Two insulating tubes meet end to end in a furnace heater, and a ring is needed to bridge the joint. It must close the ends of their wire slots, keep the two zones' live wires apart, and leave no straight path for heat through the joint.

Take the joint plane and the axis as datum. Each tube has a socket of 180 mm radius, 17.5 mm deep. Cemented in one, it must slide in the other; two in seven are cemented in both. The bore is 320 mm and must stay clear.

Flat half-round returns of 5 mm wire, up to 27 mm between centres, start on radius 167. When cold, their tips stand 9 mm from the joint plane on either side. Each wire run grows 9 mm when hot, shared between its two ends. The wire reaches 1,380 °C, in air. We use 1,050 rings a year.

Rigid high-alumina fibre board suits the heat and is easily routed, so the ring is milled from both faces.

It is 35 mm long and fills both sockets, which makes the joint a step. Its outside is 359.5 mm, 0.25 mm of radius less than the socket, so one side can slide.

Each face has a groove for the wire's returns, from radius 163.5 to 170.5. The flat returns cut across the curve, so a 5 mm wire keeps about 0.5 mm on the bore side and 1 mm on the outside. The groove is 15 mm deep and the cold return uses 8.5, so 6.5 mm is free at each end. That is 13 mm for a run that grows 9.

The two grooves leave a 5 mm web between the zones. The wall toward the bore is 3.5 mm thick, the ring's most delicate part in handling.

The part in build123d (millimetres):

```python
"""Band. It closes the slots' ends, and carries the wire's returns in a groove on either face.

Z runs along the axis from one end face, so the joint plane is at z = 17.5."""

from build123d import *

BORE_R = 160
BAND = RING_T = 35  # a band lies half in the sockets of two liners: a stepped joint that may slide
SOCKET_R = 180
SOCKET_PLAY = 0.25
WIRE_R = 167
NOSE_ROOM = 15
NOSE_H = 7
UP = (Align.CENTER, Align.CENTER, Align.MIN)

with BuildPart() as band:
    Cylinder(SOCKET_R - SOCKET_PLAY, BAND, align=UP)
    Hole(BORE_R)
    with BuildSketch(Plane.XY, Plane.XY.offset(BAND - NOSE_ROOM)):
        Circle(WIRE_R + NOSE_H / 2)
        Circle(WIRE_R - NOSE_H / 2, mode=Mode.SUBTRACT)
    extrude(amount=NOSE_ROOM, mode=Mode.SUBTRACT)

result = band.part
```
